The robot's cameras sit in round cans, and each can needs a front ring that holds its window and can be unscrewed to change it.

Taking the can's rim as zero:
- The can is 32 mm outside and has an M29 × 1 thread inside, from the rim to 6.5 mm deep.
- The acrylic window is 27.5 mm across and 2 mm thick. Its outer face must end up 5.4 mm below the rim. An O-ring under it then has the right squeeze, so don't leave this to how hard someone tightens the ring.
- Behind the window, a ring of lamps 22.4 mm across surrounds the lens. Neither may be covered.

The front meets dust and gets wiped often. 200 a year.

The window's depth has to come from metal, so the ring has a stop. Its 32 mm head lands on the can's rim, and a nose of exactly 5.4 mm then holds the window where the O-ring wants it.

The nose carries the M29 × 1 thread on its last 3.4 mm. Between thread and head it is relieved to 27.6 mm, below the thread's root, so the head can seat fully.

The 23 mm bore just clears the 22.4 mm ring of lamps and leaves a land 2.25 mm wide on the window. The head is 3 mm thick and flush with the can, with 0.7 mm chamfers that don't hold a wiping cloth.

Fingers get only a smooth band 2.3 mm wide, flush with the can, and can't be relied on to unscrew the ring once it is tight or its thread is full of dust. So its front face has two holes for a pin spanner, 2 mm deep and opposite each other on a 27.5 mm circle, midway between bore and outside. They are 2.2 mm across, so that 2 mm pins still enter after anodising, and leave 1.15 mm of metal on either side. They are blind, so that no dust gets through them to the thread.

It is turned from 6061, with thread, stop and land cut in one clamping to keep them true to each other, and is anodised black so that it reflects little of the lamps' light.

The model, in CadQuery:

```python
"""Camera bezel. z = 0 lies on the can's rim."""

import cadquery as cq

camera_d = 32
camera_length = 29
camera_thread = 29
window_t = 2
window_z = 21.6
bezel_t = 3
bezel_bore = 23
bezel_relief = 2
spanner_circle = 27.5
spanner_hole_d = 2.2  # for 2 mm pins
spanner_depth = 2

nose = window_z + window_t - camera_length
bezel = (
    cq.Workplane("XY")
    .circle(camera_d / 2)
    .extrude(bezel_t)
    .faces("<Z")
    .workplane()
    .circle((camera_thread - 1.4) / 2)
    .extrude(bezel_relief)
    .faces("<Z")
    .workplane()
    .circle(camera_thread / 2)  # M29 x 1
    .extrude(-bezel_relief - nose)
    .faces("<Z")
    .workplane()
    .hole(bezel_bore)
)
bezel = bezel.faces(">Z").edges().chamfer(0.7)
bezel = bezel.faces("<Z").edges(cq.selectors.RadiusNthSelector(-1)).chamfer(0.7)
bezel = (
    bezel.faces(">Z")
    .workplane(origin=(0, 0, bezel_t))
    .pushPoints([(s * spanner_circle / 2, 0) for s in (-1, 1)])  # a pin spanner unscrews the ring
    .hole(spanner_hole_d, spanner_depth)
)

result = bezel
```
